A 5 x 5 mm chip on a circuit board gives off 0.5 W, and the only way out for that heat is a flat metal face 1.6 mm above it, at the bottom of a pocket 5.4 square and 0.6 deep. Fill that gap with something that carries the heat and also presses the board down onto its supports. The board's thickness varies by ±0.1, which changes the gap by as much, and the inside of the module reaches more than 70 °C. The yearly need is 200,000.

A rigid spacer can't follow a gap that runs from 1.5 to 1.7 mm, and grease won't bridge it or press on the board. A soft pad of filled silicone does both.

At 2.0 free thickness it is squeezed by 20 % in the middle case, and by 15 to 25 % over the board's tolerance, so it always touches both faces and keeps some force on the board. Taking 3 W/m·K, 1.6 mm over 25 mm² is 21 K/W, or about 11 K at 0.5 W.

It has the chip's own 5 x 5 outline, which leaves 0.2 all round in the pocket that locates it during assembly. It is die-cut from sheet with a steel rule, which asks for rounded corners, here 0.5.

The part in FreeCAD (millimetres):

```python
"""Thermal pad."""

import FreeCAD as App
import Part
from FreeCAD import Vector

CHIP = 5
PAD_T = 2
PAD_R = 0.5

pad = Part.makeBox(CHIP, CHIP, PAD_T, Vector(-CHIP / 2, -CHIP / 2, 0))
vertical_edges = [e for e in pad.Edges if e.BoundBox.ZLength > PAD_T / 2]
result = pad.makeFillet(PAD_R, vertical_edges)

Part.show(result)
```
